- Keeps a pouch battery from rattling in a small quadcopter, and lets it swell.
- Sits between the battery's top face, 16.4 x 17 mm, and a circuit board 2.2 mm above it. Both faces are flat.
- Datum: centre of the battery's top face. Wires and solder joints leave free the area from x -6 to 6.5 and y -6.5 to 8.
- The battery weighs 3.2 g, may swell by 0.7 mm, and sees knocks of 50 g.
- It must stay in place while the aircraft is assembled upside down.
- 100,000 a year.

A soft layer that is always squeezed does both jobs, so I cut a pad from adhesive foam. It sticks to the board before the battery goes in.

The free thickness is 3 mm. In the 2.2 mm gap it is squeezed by 27%, which keeps it pressing on a thin battery too. A battery swollen by 0.7 mm leaves it 1.5 mm, half its free height.

At 10 x 9 mm it fits between the wires with room for placing by hand. A 50 g knock from the battery is 0.0032 kg x 490 m/s² = 1.6 N, or 17 kPa over the pad. The corners have a 0.6 mm radius. The outline is flat and simple, so a steel-rule die cuts it straight from the roll.

The model, in CadQuery:

```python
"""Cell pad. Adhesive foam, drawn at its free thickness; fitted, it is squeezed by a quarter."""

import cadquery as cq

CELL_PAD = (10, 9, 3)
PAD_ROUND = 0.6

result = (
    cq.Workplane("XY")
    .box(*CELL_PAD, centered=(True, True, False))
    .edges("|Z")
    .fillet(PAD_ROUND)
)
```
